On top of a drone's nose, in sun, rain and spray, a cover carries an upright radar of 0.48 kg and two cameras, and closes the opening beneath them. It lies flush in a flat panel, 2.4 mm deep, 190 long and 176.6 wide; from the middle of the panel's rear edge, x forward, there are screw bosses at (17, ±72) and (135, ±81), and the opening spans x = 65 to 175 and y = ±74. The radar's base, 119 mm across, sits centred at x = 85, 20.4 mm above the panel, leaning back 8.5°, with three M4 threads evenly spaced on a radius of 47, one of them straight ahead, and its lead 20 mm ahead of centre. The cameras have M12 barrels, sit at (173, ±65), 16.4 mm up, and look 11.5° above the panel's plane. The yearly need is 30,000.

ASA keeps its colour and toughness in the sun, and a moulding can join three seats that point two ways in one skin of 2.4 mm.

The edge is a flat rim, 176 mm wide, so it lies in the panel with 0.3 mm a side. Four holes of 3.9 mm take tapping screws, whose heads bear on the flat rim beside the skirt.

From the rim a skirt flows up to the radar's seat, a flat of about 119 mm that leans with the radar. Its curved flanks stiffen the thin skin under the weight. At the front a pod rises round each camera, with its face square to the view.

The mould opens straight up. The holes for the radar's screws and lead, and the 12.1 mm ones for the cameras, lean away from that direction. They are drilled afterwards, which saves slides. The cameras' lock rings bear on the skin from inside.

CAD program (build123d, mm):

```python
"""Radar hood. The panel lies at z = 91.6, and the middle of its rear edge at x = -15."""

import math
from collections import namedtuple
from functools import cache
from build123d import *

X = Vector(1, 0, 0)
Z = Vector(0, 0, 1)
CUT, KEEP = Mode.SUBTRACT, Mode.INTERSECT
BOTH = (1, -1)
DRAFT = 1
CLEAR = {3: 3.4, 4: 4.5, 5: 5.5, 6: 6.6}  # ISO 273, medium
THREAD_PITCH = {3: 0.5, 4: 0.7, 5: 0.8, 6: 1, 10: 1.5}  # ISO 261, coarse
PASS = 3.9
FRAME_SLOPE = 11.5
RADAR_SCREW_R = 47
SHELL_WALL = 2.4
NOSE_TOP = 94
COVER_X = 175
RADAR_AT, RADAR_LEAN, CAMERA_AT = (70, 0, 112), -8.5, (158, 65, 108)
HOOD_HALF, HOOD_SCREWS = 88, [(x, y * half) for x, half in ((2, 72), (120, 81)) for y in BOTH]
SKIRT_R, SKIRT_REACH, SKIRT_ROWS = 61.5, (97, 103, 89, 81, 79, 77, 76), [(91, 0, 1.3), (95.5, -1, 0.8), (100.5, -3.4, 0.42), (106, -6, 0.16), (RADAR_AT[2], RADAR_LEAN, 0)]
Bore = namedtuple("Bore", "at along d depth tap ream", defaults=(0, False))  # tap: the length of its thread


def sin(angle):
    return math.sin(math.radians(angle))


def cos(angle):
    return math.cos(math.radians(angle))


def outline(points, r=0):
    """A polygon with round corners; a third number gives a corner a radius of its own."""
    if sum(a[0] * b[1] - a[1] * b[0] for a, b in zip(points, [*points[1:], points[0]])) < 0:
        points = points[::-1]
    with BuildSketch(mode=Mode.PRIVATE) as sketch:
        Polygon(*[p[:2] for p in points], align=None)
        for p in points:
            if radius := (p[2] if len(p) > 2 else r):
                fillet(sketch.vertices().sort_by_distance((*p[:2], 0))[0], radius)
    return sketch.face()


def oblong(x0, x1, y0, y1, r=0):
    return outline([(x0, y0), (x1, y0), (x1, y1), (x0, y1)], r)


def symmetric(half):
    return [*half, *[(p[0], -p[1], *p[2:]) for p in reversed(half)]]


def prism(sketches, z0, z1, plane=Plane.XY, draft=0, mode=Mode.ADD):
    """Extrudes a sketch, or several, from z0 to z1 of a plane; with draft it narrows on the way."""
    way = plane.z_dir * math.copysign(1, z1 - z0)
    faces = [plane.offset(z0) * sketch for sketch in (sketches if isinstance(sketches, list) else [sketches])]
    return extrude([face if face.normal_at().dot(way) > 0 else -face for face in faces], abs(z1 - z0), taper=draft, mode=mode)


def pierce(points, d, z0, z1):
    add([Solid.make_cylinder(d / 2, z1 - z0, Plane((x, y, z0))) for x, y in points], mode=CUT)


def turned(points, plane=Plane.XY, mode=Mode.ADD):
    """Revolves (radius, height) about a plane's normal."""
    return revolve(plane * (Plane.XZ * outline(points)), Axis(plane.origin, plane.z_dir), mode=mode)


def drill(bores):
    """Each hole ends in the drill's point; a thread is drawn at its major diameter."""
    tools = []
    for bore in bores:
        r = (bore.d - THREAD_PITCH[bore.d] if bore.tap else bore.d) / 2
        thread = [(bore.d / 2, bore.tap), (r, bore.tap)] if bore.tap else []
        tools.append(turned([(0, -0.5), (bore.d / 2, -0.5), *thread, (r, bore.depth - 0.6 * r), (0, bore.depth)], Plane(bore.at, z_dir=bore.along), Mode.PRIVATE))
    add(tools, mode=CUT)


def hull(facets, r, inset=0, mode=Mode.ADD):
    """The body behind all facets (point, outward normal), its edges rounded; inset moves the whole skin inward."""
    kernel = Solid.make_box(3000, 3000, 3000, Plane((-1500, -1500, -1500)))
    for at, normal in facets:
        kernel = kernel.split(Plane(at, z_dir=normal).offset(-r), Keep.BOTTOM)
    return add(kernel.solid().offset_3d([], r - inset, kind=Kind.ARC), mode=mode)


RADAR_SCREWS = [(RADAR_SCREW_R * cos(a), RADAR_SCREW_R * sin(a)) for a in (60, 180, 300)]


def left_right(p, s):
    return Vector(p.X, p.Y * s, p.Z)


RADAR_SEAT, LEVEL = Plane(Pos(RADAR_AT) * Rot(0, RADAR_LEAN, 0)), Vector(cos(FRAME_SLOPE), 0, sin(FRAME_SLOPE))
HOOD_BORES = [*[Bore(RADAR_SEAT.from_local_coords((-x, y, 0)), -RADAR_SEAT.z_dir, CLEAR[4], 5) for x, y in RADAR_SCREWS],
              Bore(RADAR_SEAT.from_local_coords((20, 0, 0)), -RADAR_SEAT.z_dir, 20, 9.5),
              *[Bore(left_right(Vector(CAMERA_AT), s), -LEVEL, 12.1, 7) for s in BOTH]]


@cache
def hood_skin(inset):
    """A skirt that flows out from the radar's seat, with a pod for each camera."""
    (x, y, z), sections = CAMERA_AT, []
    for height, lean, share in SKIRT_ROWS:
        plane = Plane(Pos(RADAR_AT[0], 0, height) * Rot(0, lean, 0)).offset(-inset)
        radii = [SKIRT_R + share * (reach - SKIRT_R) - inset * 0.6 for reach in (*SKIRT_REACH, *SKIRT_REACH[-2:0:-1])]
        rim = [plane.from_local_coords((r * cos(30 * k), r * sin(30 * k))) for k, r in enumerate(radii)]
        sections.append(Face(Wire([Edge.make_spline(rim, periodic=True, parameters=list(range(len(rim) + 1)))])))
    with BuildPart(mode=Mode.PRIVATE) as part:
        loft(sections)
        fillet(part.faces().filter_by(GeomType.PLANE).sort_by(Axis.Z)[-1].edges(), SHELL_WALL * 1.5 - inset)
        prism(oblong(-60, 220, -130, 130), 70, NOSE_TOP - inset)
        for s in BOTH:
            hull([((x, 0, z), LEVEL), ((x, 0, z + 14.5), (-0.2, 0, 1)), ((0, 0, 75), -Z), ((75, 0, 0), -X),
                  ((x, s * (y + 14), z), (-0.3, s, 0.22)), ((x, s * (y - 14), z), (0.25, -s, 0.22))], 6, inset)
    return part.part


@cache
def radar_hood_moulding():
    with BuildPart() as part:
        add(hood_skin(0))
        add(hood_skin(SHELL_WALL), mode=CUT)
        prism(outline(symmetric([(COVER_X - 0.2, HOOD_HALF, 2), (-15, HOOD_HALF, 3)])), NOSE_TOP - SHELL_WALL, 140, draft=DRAFT, mode=KEEP)
        pierce(HOOD_SCREWS, PASS, 80, 130)
        pierce(HOOD_SCREWS, 7.4, NOSE_TOP, 130)
    return part.part


with BuildPart() as part:
    add(radar_hood_moulding())
    drill(HOOD_BORES)

result = part.part
```
